This shaft carries a switch handle's turn through the cover to a drive arm inside. Heights are from the top of the bush it runs in.

- Bush: brass, 15 mm bore, 29 mm long. The shaft hangs on its top face.
- Handle: 3 mm soft steel, underside at +3 mm. A hexagonal pocket in it, 29 mm across flats at its roof, reaches +6 mm and has one flat facing the handle's nose. The joint is permanent.
- A wave washer, 0.9 mm high when working, sits under the bush.
- Drive arm: 3 mm plate below the washer, removable, with an 11.2 mm square hole whose corners are cut to 15.2 mm diameter. Two sides of the square lie along the arm's finger, which stands 49 degrees counterclockwise from the nose, seen from the front.
- Torque 15 Nm, 10,000 operations, indoors.
- 3,000 shafts a year.

Hexagon bar, 27 mm across flats, gives the head without milling. The head is 6 mm high: 3 mm sits in the handle's pocket and 3 mm stands below, where the weld goes. S235 welds readily to the soft handle.

The rest is turned. The round part is 14.94 mm, 0.06 mm under the bore, and 29.9 mm long: the bush plus the washer's working height.

A milled square, 11 mm across, drives the arm. It is turned 11 degrees from a flat of the head, which puts the finger 49 degrees from the nose. The square is the weakest section: 15,000 / (0.208 x 11³) = 54 MPa in shear, a little more with the bore, against about 135 MPa at yield.

The square is 2.7 mm long in a 3 mm arm, so a screw and washer clamp the arm against the shoulder and not against the shaft's end. The end is tapped M6, 14 mm deep, with the drill run on to 18 mm.

The model, in FreeCAD:

```python
"""Handle shaft."""

import math

import FreeCAD as App
import Part
from FreeCAD import Vector

DEPTH = 135
SHEET, STRAP, PLATE = 1.5, 2.5, 3  # enclosure; brackets; handle and mechanism
BACK = 39.5  # the enclosure's back, from the whole switch's zero
TOP = BACK + DEPTH
PANEL_H = 9
FIELD_DEPTH = 2
FIELD_Z = TOP + PANEL_H - FIELD_DEPTH
THROW = 82
HANDLE_Z = TOP + 32
HEX_H = 3
SHAFT_D, SHAFT_SQUARE, SQUARE_L, HEAD_AF, HEAD_H = 15, 11, PLATE - 0.3, 27, 6
GLAND_FLANGE = (27, 3)
GLAND_Z = FIELD_Z - SHEET - STRAP
HEAD_Z = HANDLE_Z + HEX_H - HEAD_H
SHAFT_WAVE = (15.2, 22, 0.25, 0.9)
ARM_Z = GLAND_Z - GLAND_FLANGE[1] - SHAFT_WAVE[3] - PLATE
ARM_WAY = 270 - THROW / 2

SHAFT_L = HEAD_Z - ARM_Z - PLATE + SQUARE_L
SHAFT_FIT, SHAFT_TAP, SHAFT_DRILL, FLATS_WAY = SHAFT_D - 0.06, 14, 18, ARM_WAY - 210

# Hexagonal head
corner_r = HEAD_AF / 2 / math.cos(math.radians(30))
corners = [
    Vector(corner_r * math.cos(math.radians(60 * i)), corner_r * math.sin(math.radians(60 * i)), 0)
    for i in range(6)
]
head = Part.Face(Part.makePolygon(corners + corners[:1])).extrude(Vector(0, 0, HEAD_H))

# Round shaft, with four flats at its end
end = Vector(0, 0, -SHAFT_L)
shaft = Part.makeCylinder(SHAFT_FIT / 2, SHAFT_L, end)
square = Part.makeBox(
    SHAFT_SQUARE, SHAFT_SQUARE, SQUARE_L, Vector(-SHAFT_SQUARE / 2, -SHAFT_SQUARE / 2, -SHAFT_L)
)
square.rotate(Vector(0, 0, 0), Vector(0, 0, 1), FLATS_WAY)
shaft = shaft.cut(Part.makeCylinder(SHAFT_D, SQUARE_L, end).cut(square))

# Tapped hole in the end
result = head.fuse(shaft)
result = result.cut(Part.makeCylinder(3, SHAFT_TAP, end))
result = result.cut(Part.makeCylinder(2.5, SHAFT_DRILL, end))

Part.show(result)
```
